A drone's dome has a window in the front of its turret, through which a camera lead plugs in. Behind the window a recess must keep spray out of the electronics and carry the socket. 200 a year.

Datum: the dome's axis; y to the rear, z up from the base plate.
- Window, seen from the front: 72 mm wide at z = 88, 52 mm at z = 109, corners of 3 mm.
- Dome: 1.8 mm ABS. Its outside narrows from radius 74 at z = 67 to 50.5 at z = 104, then runs nearly upright. On each diagonal a swelling, turned about an upright axis 37.5 mm out, has radius 39 at z = 68.5 and 10.5 at z = 111.
- Socket: M8 thread, 11 mm flange bearing at y = -38, x = 19, z = 98; 10 mm nut behind.
- A receiver's front lies at y = -27.
- Fitted from inside the dome; IP65.

The front edge has to follow a cone with swellings on it, which is awkward to mill and too costly to mould for 200 a year. Sintered PA12 takes that shape directly.

The liner is an open box whose outline is the window's, enlarged. Its walls are 2.8 mm thick: 0.3 mm shows inside the window's edge, and 2.5 mm lies behind the dome as a face for glue. Their front edges are drawn 0.1 mm from the dome's inner skin. Sintering alone can stray by about 0.3 mm, so the glue line will be uneven: a gap-filling two-part glue, laid as an unbroken bead all round, has to make the seal.

The back is a flat wall 1.5 mm thick with its front face at y = -38, where the socket's flange seals. That leaves 9.5 mm to the receiver's front, for the nut and the socket's tail. One 8.2 mm hole takes the M8 socket.

The model, in OpenSCAD:

```openscad
// Turret liner. Closes the recess behind the camera.

$fn = 96;
eps = 0.01;

ARM_ANGLES = [225, 315];  // front left, front right
DOME_WALL = 1.8;
// Corners [r, z, radius], from the shoulder up
DOME_SKIN = [[74, 67, 0], [50.5, 104, 8], [50, 112, 4], [26, 125, 90]];
FAIRING_AT = 37.5;
FAIRING_SKIN = [[39, 68.5, 0], [10.5, 111, 0]];  // a swelling over each arm, turned about an axis of its own
WINDOW = [[-36, 88, 3], [36, 88, 3], [26, 109, 3], [-26, 109, 3]];
LINER_Y = -38;
LINER_WALL = 2.5;
LINER_BACK = 1.5;
LINER_WAY_X = 19;
LINER_WAY_Z = 98;
LINER_WAY_D = 8.2;

function xy(p) = [p[0], p[1]];
function heading(p, q) = (xy(q) - xy(p)) / norm(xy(q) - xy(p));
function before(points, k) = points[(k + len(points) - 1) % len(points)];
function after(points, k) = points[(k + 1) % len(points)];

// The corners of an anticlockwise outline whose sides move inward, all alike or each by its own amount.
function inset(points, by) =
    let (moves = is_list(by) ? by : [for (p = points) by])
    [for (k = [0 : len(points) - 1])
        let (
            p = points[k],
            a = heading(before(points, k), p),
            b = heading(p, after(points, k)),
            turn = cross(a, b),
            corner = xy(p) + (b * before(moves, k) - a * moves[k]) / turn
        )
        [corner[0], corner[1], p[2] > 0 ? p[2] - moves[k] * sign(turn) : 0]];

// The arc that rounds corner k, or the corner itself if it is sharp.
function corner_arc(points, k) =
    let (
        p = points[k],
        r = p[2],
        a = heading(before(points, k), p),
        b = heading(p, after(points, k)),
        turn = atan2(cross(a, b), a * b),
        n = [-a[1], a[0]] * sign(turn),
        centre = xy(p) - a * r * tan(abs(turn) / 2) + n * r,
        steps = ceil($fn * abs(turn) / 360)
    )
    r > 0
        ? [for (i = [0 : steps])
            let (t = turn * i / steps)
            centre - r * (n * cos(t) + [-n[1], n[0]] * sin(t))]
        : [xy(p)];

// A face through corners [x, y, radius].
module outline(points) {
    polygon([for (k = [0 : len(points) - 1]) each corner_arc(points, k)]);
}

// The room under a skin turned about z.
module lathe(skin, wall) {
    top = skin[len(skin) - 1][1];
    points = [[0, skin[0][1], 0], each skin, [0, top, 0]];
    rotate_extrude($fn = 180)
        outline(inset(points, [0, for (p = skin) wall, 0]));
}

// The room under the dome and its front fairings.
module dome_form(wall) {
    lathe(DOME_SKIN, wall);
    for (a = ARM_ANGLES)
        rotate([0, 0, a])
            translate([FAIRING_AT, 0, 0])
                lathe(FAIRING_SKIN, wall);
}

// An outline in x and z, extruded forward from y.
module forward(y, length) {
    translate([0, y, 0])
        rotate([90, 0, 0])
            linear_extrude(height = length)
                children();
}

difference() {
    intersection() {
        forward(LINER_Y + LINER_BACK, 40)
            outline(inset(WINDOW, -LINER_WALL));
        dome_form(DOME_WALL + 0.1);
    }
    forward(LINER_Y, 40)
        outline(inset(WINDOW, 0.3));
    forward(LINER_Y + LINER_BACK + eps, LINER_BACK + 2 * eps)
        translate([LINER_WAY_X, LINER_WAY_Z])
            circle(d = LINER_WAY_D);
}
```
